- Connects a motor shaft to a clamped plastic propeller, under water.
- Datum: the face resting on the rotor's 14 mm hub.
- Shaft: 3.99 mm, standing 6.1 mm above the datum, with a flat 1.6 mm from its axis centred at 2.8 mm. An M3 × 5 set screw is to be used.
- Propeller: seats at 5.6 mm; hub 13 mm across and 11.5 mm long, bore 5.2 mm at its narrow end. Its drive pocket is 9.3 mm across with flats 6.8 mm apart, 3.3 mm deep, narrowing 1.5° a side.
- Nut above the hub: M5 × 0.8 left-hand, threaded 9 mm deep, clamping with 600 N.
- Loads: 0.28 N m both ways, 20 N thrust, and a 50 N sideways knock at 36.6 mm.
- Yearly need: 500.

Everything here sits on one axis, so the adapter is turned from 6061-T6 bar, with the shaft's seat finished 4 mm wide and 6.5 mm deep. Anodising protects it in water. The seat must measure 4 mm after that, so it is reamed slightly wider: a 10 µm film takes about 0.01 mm off its width, which is all the play the shaft has.

The flange is 15 mm across and 5.6 mm thick. That is wide enough for the whole set screw to sink in, and it gives the hub a full seat. Above it, a driver with flats 6.5 mm apart takes the torque, so the propeller doesn't depend on friction. It is 3 mm high in a 3.3 mm pocket, so the hub clamps on the flange and not on the driver.

The M5 stud reaches 7.5 mm into the nut. Only its last 10 mm are threaded, which keeps the full 5 mm where bending is greatest. At the first thread the knock gives 50 × 22 / 6.4 = 172 MPa and the clamping 47 MPa. The total of 219 MPa is below the alloy's yield of about 275 MPa, but with little to spare.

CAD program (FreeCAD, mm):

```python
"""Propeller adapter."""

import math
import FreeCAD as App
import Part
from FreeCAD import Vector

BEARING_BORE = 4
LEAD_IN = 0.3
SET_SCREW_D = 3
SHAFT_D = BEARING_BORE
ADAPTER_D, ADAPTER_T = 15, 5.6
DRIVER_D = 9
DRIVER_FLATS = 6.5
DRIVER_H = 3
STUD_D = 5
STUD_L = 16
GRIP_DEPTH, GRIP_DRILL, GRIP_DRILL_DEPTH = 6.5, 3.8, 7
DRILL_POINT = 140


def point_height(d):
    """Height of the cone that a drill of diameter d leaves."""
    return d / 2 / math.tan(math.radians(DRILL_POINT / 2))


def top_edge(shape):
    return max(shape.Edges, key=lambda e: e.CenterOfMass.z)


# Drive flange
flange = Part.makeCylinder(ADAPTER_D / 2, ADAPTER_T)
flange = flange.makeChamfer(LEAD_IN, [e for e in flange.Edges if isinstance(e.Curve, Part.Circle)])

# Driver, and the stud for the nut
driver = Part.makeCylinder(DRIVER_D / 2, DRIVER_H, Vector(0, 0, ADAPTER_T))
driver = driver.makeChamfer(LEAD_IN, [top_edge(driver)])
driver = driver.common(Part.makeBox(ADAPTER_D, DRIVER_FLATS, DRIVER_H,
                                    Vector(-ADAPTER_D / 2, -DRIVER_FLATS / 2, ADAPTER_T)))
stud = Part.makeCylinder(STUD_D / 2, DRIVER_H + STUD_L, Vector(0, 0, ADAPTER_T))
stud = stud.makeChamfer(2 * LEAD_IN, [top_edge(stud)])
adapter = flange.multiFuse([driver, stud]).removeSplitter()

# Reamed seat of the shaft
profile = Part.makePolygon([
    Vector(0, 0, 0),
    Vector(SHAFT_D / 2 + LEAD_IN, 0, 0),
    Vector(SHAFT_D / 2, 0, LEAD_IN),
    Vector(SHAFT_D / 2, 0, GRIP_DEPTH),
    Vector(GRIP_DRILL / 2, 0, GRIP_DEPTH),
    Vector(GRIP_DRILL / 2, 0, GRIP_DRILL_DEPTH),
    Vector(0, 0, GRIP_DRILL_DEPTH + point_height(GRIP_DRILL)),
    Vector(0, 0, 0),
])
seat = Part.Face(profile).revolve(Vector(0, 0, 0), Vector(0, 0, 1), 360)
adapter = adapter.cut(seat)

set_screw = Part.makeCylinder(SET_SCREW_D / 2, ADAPTER_D / 2, Vector(0, 0, ADAPTER_T / 2), Vector(1, 0, 0))
adapter = adapter.cut(set_screw)

result = adapter
Part.show(result)
```
